A safety bumper on our robot is pushed out by two coil springs. Each spring needs something that keeps it in line and also ends the bumper's travel.

Measure from the inner face of the bumper's steel bar. An 8 mm frame plate stands 74 mm behind it at rest. The bar may move 30 mm toward the plate, and no more. It hangs from a pivot, so it tilts 9.5° on the way, and what meets the plate drops about 9 mm. The plate has an upright slot there, 10 mm wide and 19 mm high, whose upper end is centred on the piece at rest.

The spring is 22 mm outside and 18 mm inside, and its end must not bear on the bar itself. At rest it fills the space to the plate and is 70 mm long. At the end of travel one piece may take the robot's full push, 900 N. Make 100 a year, for damp air.

Everything here is round and in line, so the piece is turned from S235 bar in one chucking and parted off. Its flat foot is welded to the bumper's bar, and the two are painted together against the damp.

The foot is a collar, 26 mm across and 4 mm thick, which carries the 22 mm spring and leaves it 74 − 4 = 70 mm. Above it a 16 mm body guides the spring with 1 mm of play all round. The body ends 44 mm from the bar, so its shoulder meets the plate after 74 − 44 = 30 mm. At 16 mm it can't enter the 10 mm slot, which it overlaps by 3 mm on each side. As the bar is then tilted by 9.5°, the shoulder meets the plate with its lower edge, just below the slot, about 7.5 mm off the middle. Under 900 N the body sees 4.5 MPa of pressure and 900 × 7.5 / 402 = 17 MPa of bending, so about 21 MPa in all, where S235 yields at 235.

An 8 mm stem runs on to 80 mm. At rest it already reaches 6 mm into the plate, so it can't miss the slot, and it has 1 mm each side as the bar tilts and drops. Its tip is chamfered by 1 mm. The slim stem is turned first, while the bar is held close to the collet.

The model, in FreeCAD:

```python
"""Bumper stud."""

import FreeCAD as App
import Part
from FreeCAD import Vector

STUD_D = 16
STUD_COLLAR = 4
STUD_L = 44
STEM_L = 36


def turned(points):
    """Half the section of a round piece, from (radius, z) points, revolved about z."""
    corners = [Vector(r, 0, z) for r, z in points]
    section = Part.Face(Part.makePolygon(corners + corners[:1]))
    return section.revolve(Vector(0, 0, 0), Vector(0, 0, 1), 360)


STUD_PROFILE = [(0, STUD_L + STEM_L), (3, STUD_L + STEM_L), (4, STUD_L + STEM_L - 1), (4, STUD_L), (STUD_D / 2 - 0.5, STUD_L), (STUD_D / 2, STUD_L - 0.5),
                (STUD_D / 2, STUD_COLLAR), (13, STUD_COLLAR), (13, 0), (0, 0)]

stud = turned(STUD_PROFILE)

result = stud
Part.show(result)
```
